We need a cover that guides cooling air over a vacuum pump and keeps hands off its coupling. Measure x from the front face of the pump's support, z from the floor.

The support runs from x = 0 to 144 and the finned oil case follows it. Both are 262 wide, with undersides at about 34. The case's top is at z = 311, and its upper corners have a 9 mm radius. The support has square shoulders at z = 301. Between them a machined pad, 236 wide with 8 mm corners, rises to z = 317 over the support's whole length and must stay open for the pipe connections. Air from a fan in the support has to leave rearwards along the case's side fins, past x = 280.

M6 threads are ready on each side at x = 26 and 264, z = 54 and 291. The first pair is in the support, the second in the case. The cover comes off upwards for service, indoors, in oily air. 1,000 a year.

The cover carries no load beyond handling, so 1.2 mm DC01 sheet is enough. It is laser cut, formed over the top and down both sides, and powder coated against the oily air.

The length is 283 mm, so air leaves along the fins just behind the last screws. The inside width is 262 mm, to lie against the housings, and the top clears the case by 1 mm. The 10 mm inside radius goes round the case's 9 mm corners. It starts at z = 302, just above the support's square shoulders. The legs end at z = 34, level with the underside, with 5 mm corners.

The top is cut out 1 mm clear of the pad at the sides and rear. The cut-out is open at the front, because the pad runs to the front face. With no inward flange anywhere, the hood lifts straight off.

The eight holes are 7 mm for M6. They give half a millimetre each way, since the screws go into two separate castings.

CAD program (CadQuery, mm):

```python
"""Hood."""

import cadquery as cq

HALF_W = 131
BOTTOM = 34
TOP = 311
SUPPORT_L = 144
PAD_TOP = 317
PAD_HALF = 118
PAD_R = 8
HOOD_L, HOOD_T, HOOD_GAP, HOOD_CORNER, HOOD_HOLE = 283, 1.2, 1, 5, 7
HOOD_R = 10  # rolled, as the legs are too long for the brake
HOOD_SCREWS = [(x, z) for x in (26, 264) for z in (54, 291)]
HOOD_TOP = TOP + HOOD_GAP
HOOD_NOTCH = (2 * (SUPPORT_L + HOOD_GAP), 2 * (PAD_HALF + HOOD_GAP), PAD_R + HOOD_GAP)


def rolled(t):
    return (
        cq.Workplane("XY", origin=(0, 0, BOTTOM))
        .box(HOOD_L, 2 * (HALF_W + t), HOOD_TOP + t - BOTTOM, centered=(False, True, False))
        .edges("|X and >Z")
        .fillet(HOOD_R + t)
    )


notch_l, notch_w, notch_r = HOOD_NOTCH
notch = (
    cq.Workplane("XY", origin=(0, 0, TOP))
    .rect(notch_l, notch_w)
    .extrude(PAD_TOP - TOP)
    .edges("|Z")
    .fillet(notch_r)
)
screws = (
    cq.Workplane("XZ")
    .pushPoints(HOOD_SCREWS)
    .circle(HOOD_HOLE / 2)
    .extrude(2 * HALF_W, both=True)
)

result = (
    rolled(HOOD_T)
    .cut(rolled(0))
    .edges("|Y and <Z")
    .fillet(HOOD_CORNER)
    .cut(notch)
    .cut(screws)
)
```
